Each finger of a gripper is kept at its angle by two passive links, one in front and one behind. Design the link; 200 are needed a year.

- Pivot distance: 68 mm.
- At the upper end it turns on a fixed nylon sleeve, 6 mm outside and 3.5 mm long, clamped between two faces.
- At the lower end it turns on an M3 screw in the finger.
- At motor stall each link is pushed endwise with 40 N, or 80 N if one finger takes the whole force.
- Neighbouring parts leave 7 mm round each pivot's centre.
- It swings slowly, indoors and without lubricant.

The load is a push, so buckling sets the section. With 10 × 3 mm, less the chamfers, and a stiffness of about 2,000 MPa for PETG, a 68 mm strut with hinged ends buckles at π² × 2,000 × 21.6 / 68² = 92 N. That is above the 80 N of a blocked finger, though not by much, and more than twice the normal 40 N.

At 3 mm thick it also has 0.5 mm of side play on the 3.5 mm sleeve. The ends are round, with 5 mm radius. The upper eye is 6.2 mm and leaves 1.9 mm of wall on each side. A push hardly loads these walls: it bears on the side of each eye that faces the other eye. There 80 N gives 80 / (6 × 3) = 4.4 MPa on the sleeve and 80 / (3 × 3) = 8.9 MPa on the screw, both far below the 45 MPa or so at which PETG yields.

I print it flat and solid, with the beads along its length. Both eyes are drilled afterwards, because printed holes come out too rough for a pivot. The outer edges have a 0.5 mm chamfer on both faces, so either can go outward.

The model, in CadQuery:

```python
"""Link."""

import cadquery as cq

PIVOT_PLAY = 0.2  # in the linkage's drilled eyes
M3_RUN = 3 + PIVOT_PLAY
LINK = 68
LINK_W = 10
LINK_T = 3
SLEEVE_D = 6

link = (
    cq.Workplane("XY")
    .center(0, -LINK / 2)
    .slot2D(LINK + LINK_W, LINK_W, 90)
    .extrude(LINK_T)
    .faces("<Z or >Z")
    .edges()
    .chamfer(0.5)
    .faces(">Z")
    .workplane(origin=(0, 0, 0))
    .pushPoints([(0, 0)])
    .hole(SLEEVE_D + PIVOT_PLAY)
    .pushPoints([(0, -LINK)])
    .hole(M3_RUN)
)

result = link
```
